When the drone touches down drifting backwards, its hopper must not slide back into the battery. Design the stop that prevents this, one on each side of the frame.

Take as datum the upright corner where the battery guide's front face meets the side beam's inner face. The guide stands 18 mm out from the beam, and the beam is 50 mm high. The hopper's rear corner is cut off at 45°. That upright face would meet the beam 84 mm ahead of the datum and comes 1 mm nearer for each millimetre inward; it begins 7 mm in from the beam, at an edge rounded to a radius of 8 mm. The battery's side passes 20 mm in from the beam, and its front stands 4 mm behind the hopper.

Hopper and load weigh 44 kg and brake at half a g, shared by the two stops. The hopper is thin plastic and is lifted out upward many times a day. Expect fertiliser and water. We need 1,000 a year.

Braking brings 44 × 9.81 × 0.5 = 216 N, which the two slanted faces share as 153 N each. A soft block spreads that over the thin hopper wall, and EPDM stands water and fertiliser.

It is a solid strip of 18 × 40 mm, cut to length with one 45° mitre, so it needs no mould. The 18 mm matches the guide and leaves 2 mm to the battery. The strip is 83 mm long at the beam and 65 mm on its inner side, which puts the mitre 0.7 mm from the hopper: close enough to catch it early, free enough to lift it out.

About 12 × 40 mm of the mitre meets the hopper's flat, so the pressure is 153 / 480 = 0.32 MPa. Order the strip at 70 Shore A, about 5.5 MPa: the 19 mm or so of rubber between the flat and the beam then give 0.32 / 5.5 × 19 = 1.1 mm, which lets the hopper back by 1.6 mm. With the 1 mm of play along the beam it moves 2.6 mm, and the battery is 4 mm away. This counts on the glue, so glue the whole long face to the beam: it takes the push along the beam, 216 / 2 = 108 N, and even if the 20 × 40 mm next to the mitre carried it all, that is only 0.14 MPa. The square end butts against the battery guide, which catches a block that has come loose. But then some 70 mm of rubber shortens too, by 108 / 720 / 5.5 × 70 = 1.9 mm, and the hopper all but reaches the battery, so a loose block must be glued again before the next flight.

The part in CadQuery (millimetres):

```python
"""Tank stop. It butts against the battery guide; its mitre meets the hopper's rear corner.

x runs forward from the guide, y toward the beam. The datum corner is at x = 0, y = 9; z = 0 is the beam's mid-height.
"""

import cadquery as cq

TANK_STOP = (74, 18, 40)

length, width, height = TANK_STOP
result = (
    cq.Workplane("XY")
    .polyline([(0, -width / 2), (length - width / 2, -width / 2), (length + width / 2, width / 2), (0, width / 2)])
    .close()
    .extrude(height / 2, both=True)
)
```
